The outer end of each drone arm is a carbon tube, 45 mm outside and 41 mm inside, and the motor housing clamps round it. I need a piece that stops the clamp from crushing the tube. Measure everything from the tube's end.

The clamp grips from 3 to 52 mm, with four screws of about 5 kN each. The housing's 45 mm saddle runs on 1 mm past the tube's end. An M4 screw enters radially at 27 mm, to stop the housing from turning; its tip stops 18.5 mm from the axis. A rubber cable bush made for a 36.4 mm bore, 16 mm long, is pushed in from the end and sits between 34 and 50 mm. Up to four leads and a hose pass through it and must not chafe.

Expect vibration and pesticide mist. We need 1,600 a year.

The clamp presses with about 20 kN on 45 x 49 mm, some 9 MPa, and a 2 mm carbon wall should not take that alone. I back it from inside with a ring turned from 6061 tube and anodised. It reaches 54 mm in, past the clamp's far edge at 52 mm, so no part of the grip lies on bare tube.

The outside is 40.9 mm, which leaves 0.05 mm a side for adhesive. A collar 1 mm thick stops the ring at the tube's end; at 44 mm across it stays clear of the 45 mm saddle.

The bore is the bush's 36.4 mm, so the wall is 2.25 mm. A 4.2 mm hole at 27 mm lets the M4 screw pin tube and ring together, and its tip stays 0.3 mm short of the bore. The collar's mouth is chamfered to lead the bush in, and the inner end flares over 3 mm so that the leads meet no sharp edge.

The part in build123d (millimetres):

```python
"""Tube ferrule. Bonded into the tube's outer end, it backs the wall against the housing's clamp; the anti-twist screw pins both."""

from build123d import *

LEAD_IN = 0.5
TUBE_D = 45
TUBE_BORE = 41
TUBE_SHORT = 70
FERRULE_BORE = 36.4
FERRULE_L = 54
FERRULE_COLLAR = 1
TWIST_SCREW_X = -97
TWIST_HOLE = 4.2
DOWN = (Align.CENTER, Align.CENTER, Align.MAX)
CUT = Mode.SUBTRACT


def toward(point, way, across=None):
    """A place whose z points that way."""
    return Plane(point, x_dir=across, z_dir=way).location


def turned(profile):
    """A solid of revolution about z, from corners (radius, z) or (radius, z, fillet)."""
    with BuildPart() as part:
        with BuildSketch(Plane.XZ):
            add(rounded(profile))
        revolve(axis=Axis.Z)
    return part.part


def rounded(corners):
    """A face from corners (x, y) or (x, y, radius)."""
    with BuildSketch() as sketch:
        Polygon(*[c[:2] for c in corners], align=None)
        for corner in corners:
            if len(corner) > 2:
                fillet(sketch.vertices().sort_by_distance((*corner[:2], 0))[0], corner[2])
    face = sketch.face()
    return face if face.normal_at().Z > 0 else -face


FERRULE_HOLE = toward((TUBE_BORE / 2, 0, TWIST_SCREW_X + TUBE_SHORT), (1, 0, 0))


def ferrule_profile():
    """From the collar's mouth along the bore, and back along the outside."""
    bore, r, end = FERRULE_BORE / 2, TUBE_BORE / 2 - 0.05, -FERRULE_L
    return [(bore + 0.8, FERRULE_COLLAR), (bore, FERRULE_COLLAR - 0.8), (bore, end + 3), (bore + 1.2, end), (r - LEAD_IN, end), (r, end + LEAD_IN), (r, 0),
            (TUBE_D / 2 - 0.5, 0), (TUBE_D / 2 - 0.5, FERRULE_COLLAR)]


with BuildPart() as part:
    add(turned(ferrule_profile()))
    with Locations(FERRULE_HOLE):
        Cylinder(TWIST_HOLE / 2, TUBE_BORE / 2, align=DOWN, mode=CUT)

result = part.part
```
